A small electrical box has to sit on the elbow of a robot arm, where the casting offers only two M6 threads, 44 mm apart, in a flat face. Measured from the midpoint between them, with y along their line, the box is a rectangular sleeve of 76.2 x 101.6 mm (long side along y), 66 mm high and open at both ends, clamped by two M5 screws at y ±42 that come down through its lid and reach 8.4 mm past its foot; inside, a circuit board stands on M3 posts at x ±14, y ±24, its underside 10 mm up. Box, lid and board weigh under 0.5 kg, the arm shakes them in oil mist, and 200 sets are built a year.

The box has no floor and the casting has two threads, so one plate serves as floor and adapter. I laser cut it from 9.5 mm 6061 aluminium to the sleeve's own outline, 76.2 x 101.6 mm with 4 mm corners, so that its walls stand on metal all round.

The thickness comes from the lid screws: they reach 8.4 mm past the sleeve, and an M5 thread through 9.5 mm takes all of that without touching the casting.

Two 6.6 mm holes at y ±22 take the M6 screws. Their heads stand 6 mm up, which leaves 4 mm under the board, so they need no counterbores. The M3 threads for the posts go right through as well. Every hole is then drilled, and six are tapped, from one face in one jig, and the plate is painted against the oil.

The part in FreeCAD (millimetres):

```python
"""Junction spacer."""

import FreeCAD as App
import Part
from FreeCAD import Vector

PLATE = 9.53
CLEAR = {3: 3.4, 4: 4.5, 5: 5.5, 6: 6.6, 8: 9, 10: 11, 12: 13.5, 16: 18}


def grid(first, second):
    return [(a, b) for a in first for b in second]


BOARD_HOLES, BOX_SCREWS = grid((-14, 14), (-24, 24)), [(0, -42), (0, 42)]  # from the middle of the box
JUNCTION_SCREWS = [(-22, 0), (22, 0)]
CASE_W = 101.6
CASE_R = 4
JUNCTION_BOX = (76.2, 66)
SPACER_CUTS = {
    "screw holes": ([(-y, x) for x, y in JUNCTION_SCREWS], CLEAR[6]),
    "box threads": (BOX_SCREWS, 5),
    "board threads": (BOARD_HOLES, 3),
}

blank = Part.makeBox(JUNCTION_BOX[0], CASE_W, PLATE, Vector(-JUNCTION_BOX[0] / 2, -CASE_W / 2, 0))
blank = blank.makeFillet(CASE_R, [e for e in blank.Edges if e.BoundBox.ZLength > PLATE / 2])

cutters = [
    Part.makeCylinder(d / 2, PLATE + 1, Vector(x, y, -0.5))
    for spots, d in SPACER_CUTS.values()
    for x, y in spots
]

result = blank.cut(cutters)
Part.show(result)
```
